This plate roofs the hub of a six-arm drone and carries its electronics deck under a rain dome. Positions are from the hub centre, with arm rays every 60° from +x.

- Arm screws, M3: radius 125 and 197, 21 mm either side of each ray; 80 N upward at radius 700 on each arm, shared with the floor plate.
- Dome screws into M3 spacers below: radius 172, midway between rays. The dome's seal covers radius 161 to 167; outside it the plate is in the rain.
- Walls below, 2 mm thick, 187.5 from centre between rays; 20 mm tabs 45 either side of the middle rise 1.4 mm above the plate's lower face.
- A power board must lift out upward: a hexagon 130 across flats, flats facing the arms, with sockets reaching 72.9 along each ray.
- The deck above, 96 from centre to its flats between the rays, is held by M3 screws at (±48, 84) and (±44, −88) and removed from above. Leads pass down beside it.
- 200 a year, at low cost.

Rain and access shape this plate. It is routed from 3 mm phenolic laminate, a cheap insulating sheet that needs no mould.

The walls stand outside the dome's seal, so through slots would let water into the hub. I make them blind, 1.6 mm deep from below, which clears the 1.4 mm tabs and leaves 1.4 mm of roof.

The hatch is a hexagon 148 mm across flats. Its flats lie 74 mm from the centre, so the board's sockets pass with 1.1 mm to spare. Six 50 mm windows at radius 122 let leads down. They span radius 97 to 147, just outside the deck and well inside the seal.

The deck's screws need threads that can be used from above, so four 4.2 mm holes take pressed-in nuts. At the arms the outline reaches radius 203 to keep material round the outer screws, which see about 640 N (80 x 575 / 72).

The model, in CadQuery:

```python
"""Top plate."""

from math import cos, radians, sin
import cadquery as cq

ARMS, ARM_STEP = 6, 60
PLATE_T = 3
HUB_R, HUB_FLAT = 203, 64
WALL_R = 187.5
TAB_AT = 45
SLOT_L = 24.5
SLOT_W = 2.3
SLOT_DEPTH = 1.6  # the top plate's slots are blind, so that no rain comes through
CLAMP_R = 125
CLAMP_SCREW_Y = 21
ROOT_R = 197
M3_CLEAR = 3.4
WINDOW_R, WINDOW_D = 122, 50  # cable windows under the dome
DOME_SCREW_R = 172
HATCH_FLATS = 148
DECK_HOLES, PRESS_NUT = ((48, 84), (-48, 84), (-44, -88), (44, -88)), (4.2, 5.5, 1.5)  # the deck fits one way round only


def polar(r, angle, side=0):
    """The point r out along a ray at that angle, and side to the left of it."""
    a = radians(angle)
    return (r * cos(a) - side * sin(a), r * sin(a) + side * cos(a))


ARM_ANGLES = [ARM_STEP * k for k in range(ARMS)]
WALL_ANGLES = [a + ARM_STEP / 2 for a in ARM_ANGLES]
CLAMP_HOLES, ROOT_HOLES = ([polar(r, a, s * CLAMP_SCREW_Y) for a in ARM_ANGLES for s in (1, -1)] for r in (CLAMP_R, ROOT_R))
DOME_HOLES = [polar(DOME_SCREW_R, a) for a in WALL_ANGLES]


def hub():
    return (
        cq.Workplane("XY")
        .polyline([polar(HUB_R, a, side * HUB_FLAT / 2) for a in ARM_ANGLES for side in (-1, 1)])
        .close()
        .extrude(PLATE_T)
        .edges("|Z")
        .fillet(6)
        .faces(">Z")
        .workplane(origin=(0, 0, 0))
        .pushPoints(CLAMP_HOLES + ROOT_HOLES + DOME_HOLES)
        .hole(M3_CLEAR)
    )


def wall_slots(a):
    return (
        cq.Workplane("XY")
        .pushPoints([polar(WALL_R, a, side * TAB_AT) for side in (1, -1)])
        .slot2D(SLOT_L, SLOT_W, a + 90)
        .extrude(SLOT_DEPTH)
    )


def rounded_hexagon(flats, turn):
    corner_r = flats / 2 / cos(radians(ARM_STEP / 2))
    return (
        cq.Workplane("XY")
        .polyline([polar(corner_r, a + turn) for a in ARM_ANGLES])
        .close()
        .extrude(PLATE_T)
        .edges("|Z")
        .fillet(6)
    )


plate = hub()
for angle in WALL_ANGLES:
    plate = plate.cut(wall_slots(angle))

result = (
    plate.cut(rounded_hexagon(HATCH_FLATS, WALL_ANGLES[0]))
    .faces(">Z")
    .workplane(origin=(0, 0, 0))
    .polarArray(WINDOW_R, WALL_ANGLES[0], 360, ARMS)
    .hole(WINDOW_D)
    .faces(">Z")
    .workplane(origin=(0, 0, 0))
    .pushPoints(DECK_HOLES)
    .hole(PRESS_NUT[0])
)
```
